This part closes a differential case and drives the first planetary row of a steering axle. Stations in mm run along the axle from the differential's centre.

- Case: bore 78, face at 40; six M8 screws on a 112 circle clamp this part to it. Their 8 mm heads turn in a groove whose floor is at 56.
- Side gear: hub 39.9 across, ending at 40, to be carried here; its thrust washer ends at 28.2.
- Bearing 6911 (55 × 80 × 13) from 53.
- Sun teeth: module 2, 24 teeth, meshing with three 14 mm wide planets from 81.7.
- The carrier begins at 96; in a recess 54 across, its hub begins at 98.5.
- A 25 mm axle shaft passes through at another speed.
- Torque at the sun: 130 N m, 200 at peak.
- Runs in grease. Two a year.

Lid, bearing journal and sun have to run true to one another, so I make them one piece: turned from 16MnCr5, hobbed, the teeth case-hardened, then journal and spigot ground.

A 77.96 mm spigot centres it in the case, and its bore carries the side gear's hub. The flange is 6 mm thick and ends at 46, so the screw heads end at 54 and clear the groove's floor by 2 mm. A 62 mm shoulder backs the bearing on its 55 mm journal.

The sun is 16 mm wide and ends at 98, half a millimetre short of the carrier's hub; its 52 mm tips turn in the recess with 1 mm around them. At peak each planet takes 200/0.024/3 = 2,780 N, about 300 MPa at the tooth root.

Ahead of the teeth lies a neck 18 mm long and 42 mm across. That is under their 43 mm root circle, but the journal behind it stands 6 mm above that circle. A 50 mm hob runs out in 16 mm and clears it; a 63 mm one needs 18.5 mm and would nick it, so the teeth are cut with a hob of 50 mm. With the 26 mm bore the neck sees only 16 MPa in torsion.

The model, in CadQuery:

```python
"""Sun flange. Closes the case, and carries the sun of row I on its hollow extension; the hob runs out in the neck."""

import math
import cadquery as cq

EDGE = 0.5  # lead-in on turned edges and seats
SNUG = 0.012
SLIP = 0.04
CLEAR = {3: 3.4, 4: 4.5, 5: 5.5, 6: 6.6, 8: 9, 10: 11}
MODULE, BACKLASH = 2, 0.16
SUN = 24
CASE_BORE = 78
CASE_FLANGE = 128
CASE_JOURNAL = 55 + SNUG
CROWN_PCD = 112
SUN_W = 16
GEAR_BACK = 27
GEAR_END = 40
GEAR_HUB = 40
THRUST_FACE = GEAR_BACK + 1.2
CASE_FACE = 40
FLANGE_BACK = 46
MID_WALL = 53
ROW_1 = 80
RING_W = 18


def polar(r, angle):
    return r * math.cos(math.radians(angle)), r * math.sin(math.radians(angle))


def half_tooth(radius, teeth, module, play, pressure=20):
    """Half the angle that an involute tooth fills at a radius."""
    involute = lambda a: math.tan(a) - a
    base = module * teeth / 2 * math.cos(math.radians(pressure))
    return math.degrees((math.pi / 2 - play / module) / teeth + involute(math.radians(pressure)) - involute(math.acos(min(base / radius, 1))))


def tip_d(teeth):
    return MODULE * (teeth + 2)


def spur_gaps(teeth, z0, z1):
    """The gaps of a spur gear, to be cut from its blank. The first tooth is on +x."""
    low, high = MODULE * (teeth / 2 - 1.25), tip_d(teeth) / 2 + 0.2
    start = MODULE * teeth / 2 * math.cos(math.radians(20))
    radii = [start + (high - start) * f for f in (0, 0.12, 0.3, 0.6, 1)]
    flank = [(r, half_tooth(r, teeth, MODULE, BACKLASH)) for r in radii]
    foot = flank[0][1]

    gaps = cq.Workplane("XY", origin=(0, 0, z0)).circle(tip_d(teeth) / 2 + 2).moveTo(*polar(low, -foot))
    for k in range(teeth):
        a = 360 * k / teeth
        up = [polar(r, a - h) for r, h in flank]
        down = [polar(r, a + h) for r, h in flank[::-1]]
        gaps = (
            gaps.lineTo(*up[0])
            .spline(up[1:], includeCurrent=True)
            .lineTo(*down[0])
            .spline(down[1:], includeCurrent=True)
            .lineTo(*polar(low, a + foot))
            .lineTo(*polar(low, a + 360 / teeth - foot))
        )
    return gaps.close().extrude(z1 - z0)


end = ROW_1 + RING_W
spigot, flange, collar, journal = (CASE_BORE - SLIP) / 2, CASE_FLANGE / 2, 62 / 2, CASE_JOURNAL / 2
neck, tip, bore, hub = 42 / 2, tip_d(SUN) / 2, 26 / 2, GEAR_HUB / 2

# half section (radius, height), standing corners chamfered
section = [
    (hub + EDGE, THRUST_FACE),
    (spigot - EDGE, THRUST_FACE),
    (spigot, THRUST_FACE + EDGE),
    (spigot, CASE_FACE),
    (flange - EDGE, CASE_FACE),
    (flange, CASE_FACE + EDGE),
    (flange, FLANGE_BACK - EDGE),
    (flange - EDGE, FLANGE_BACK),
    (collar, FLANGE_BACK),
    (collar, MID_WALL - EDGE),
    (collar - EDGE, MID_WALL),
    (journal, MID_WALL),
    (journal, MID_WALL + 11 - EDGE),
    (journal - EDGE, MID_WALL + 11),
    (neck, MID_WALL + 11),
    (neck, end - SUN_W),
    (tip - EDGE, end - SUN_W),
    (tip, end - SUN_W + EDGE),
    (tip, end - EDGE),
    (tip - EDGE, end),
    (bore + EDGE, end),
    (bore, end - EDGE),
    (bore, GEAR_END + 0.5 + EDGE),
    (bore + EDGE, GEAR_END + 0.5),
    (hub, GEAR_END + 0.5),
    (hub, THRUST_FACE + EDGE),
]
blank = cq.Workplane("XZ").polyline(section).close().revolve(360, (0, 0), (0, 1))

screw_holes = (
    cq.Workplane("XY", origin=(0, 0, CASE_FACE))
    .polarArray(CROWN_PCD / 2, 0, 360, 6)
    .circle(CLEAR[8] / 2)
    .extrude(FLANGE_BACK - CASE_FACE)
)

result = blank.cut(screw_holes).cut(spur_gaps(SUN, end - SUN_W, end))
```
